- Holds a spool of welding wire beside a robot's turret and turns with it.
- Datum: the turret's upright axis, with z = 0 on the mounting pad. The pad spans x −43 to 63 and ends at y = 156. It has four M8 threads at x −25 and 45, y 100 and 140.
- Spool hub: level axis along y at x = 20, z = 189. Its foot stands on a face at y = 278 with three M8 on Ø48, one of them straight above the axis.
- Load: 17 kg, centred at y = 343.
- Wire guide: at x = −188, z = 262 on the same face; two M5, 21 apart, on a line that rises 41° toward +x.
- Keep clear: a motor that reaches y = 234 at x above 103, and leads out to y = 205.
- 400 a year; spatter and knocks from spool changes.

The hub and the wire guide share one upright face, and the pad is level, so one plate with one bend does the job. It is laser cut from 8 mm mild steel, bent to an inside radius of 10 and powder coated.

The foot is 100 wide and runs from y = 84 to 278. That carries the upright beyond the motor and its leads. The foot is weakest where it leaves the pad: 17 × 9.81 × 0.187 = 31 N m on a section of 100 × 8² / 6 = 1,067 mm³ gives 29 MPa. That leaves ample room for the turret's starts and stops and for a careless spool change.

Above the bend the same blank widens into an arm that reaches back to the guide. The spool's pull on the wire is therefore taken within one plate, and hub and guide keep their places to each other as cut.

The part in CadQuery (millimetres):

```python
"""Spool bracket. The origin is on the turret's axis, 282 below the mounting pad: the brief's z = 0 is z = 282 here."""

import math
import cadquery as cq

CLEAR = {8: 9}


def at_angles(diameter, angles, centre=(0, 0)):
    return [(centre[0] + diameter / 2 * math.cos(math.radians(a)), centre[1] + diameter / 2 * math.sin(math.radians(a))) for a in angles]


def grid(us, vs):
    return [(u, v) for u in us for v in vs]


SPOOL_PAD, SPOOL_PLACES = 282, grid((-25, 45), (100, 140))
SPOOL_AXIS = (20, 471)
BRACKET_T, BRACKET_BEND, BRACKET_X, BRACKET_START, BRACKET_BACK = 8, 10, (-40, 60), 84, 278
BRACKET_KNEE = SPOOL_PAD + 40
# corners (x, z, radius)
BRACKET_ARM = [(BRACKET_X[1], BRACKET_KNEE, 0), (BRACKET_X[1], 491, 30), (-86, 582, 6), (-171, 582, 3), (-183, 560, 4), (-215, 533, 2), (-204, 520, 2), (-185, 535, 4),
               (BRACKET_X[0], 448, 10), (BRACKET_X[0], BRACKET_KNEE, 0)]
SPINDLE_PLACES = at_angles(48, (90, 210, 330), SPOOL_AXIS)
GUIDE_PLACE = (-188, 544)
GUIDE_TURN = 41
GUIDE_SPAN = 21

front = BRACKET_BACK - BRACKET_T
pad_top = SPOOL_PAD + BRACKET_T
bend_y, bend_z = front - BRACKET_BEND, pad_top + BRACKET_BEND  # the bend's axis

foot = (
    cq.Workplane("YZ", origin=(BRACKET_X[0], 0, 0))
    .moveTo(BRACKET_START, SPOOL_PAD)
    .lineTo(bend_y, SPOOL_PAD)
    .tangentArcPoint((BRACKET_BACK, bend_z), relative=False)
    .lineTo(BRACKET_BACK, BRACKET_KNEE)
    .lineTo(front, BRACKET_KNEE)
    .lineTo(front, bend_z)
    .tangentArcPoint((bend_y, pad_top), relative=False)
    .lineTo(BRACKET_START, pad_top)
    .close()
    .extrude(BRACKET_X[1] - BRACKET_X[0])
)

face = cq.Workplane("XZ", origin=(0, front, 0))
arm = face.polyline([(x, z) for x, z, _ in BRACKET_ARM]).close().extrude(-BRACKET_T)
for x, z, radius in BRACKET_ARM:
    if radius:
        corner = cq.selectors.NearestToPointSelector((x, front + BRACKET_T / 2, z))
        arm = arm.edges(corner).fillet(radius)

bracket = (
    foot.union(arm)
    .copyWorkplane(cq.Workplane("XY", origin=(0, 0, pad_top)))
    .pushPoints(SPOOL_PLACES)
    .hole(CLEAR[8], BRACKET_T)
    .copyWorkplane(cq.Workplane("XZ", origin=(0, front, 0)))
    .pushPoints(SPINDLE_PLACES)
    .hole(CLEAR[8], BRACKET_T)
    .copyWorkplane(cq.Workplane("XZ", origin=(0, front, 0)))
    .pushPoints(at_angles(GUIDE_SPAN, (GUIDE_TURN, GUIDE_TURN + 180), GUIDE_PLACE))
    .hole(6, BRACKET_T)
    .copyWorkplane(cq.Workplane("XZ", origin=(0, front, 0)))
    .pushPoints([(-167, 567)])
    .hole(9, BRACKET_T)
)

result = bracket
```
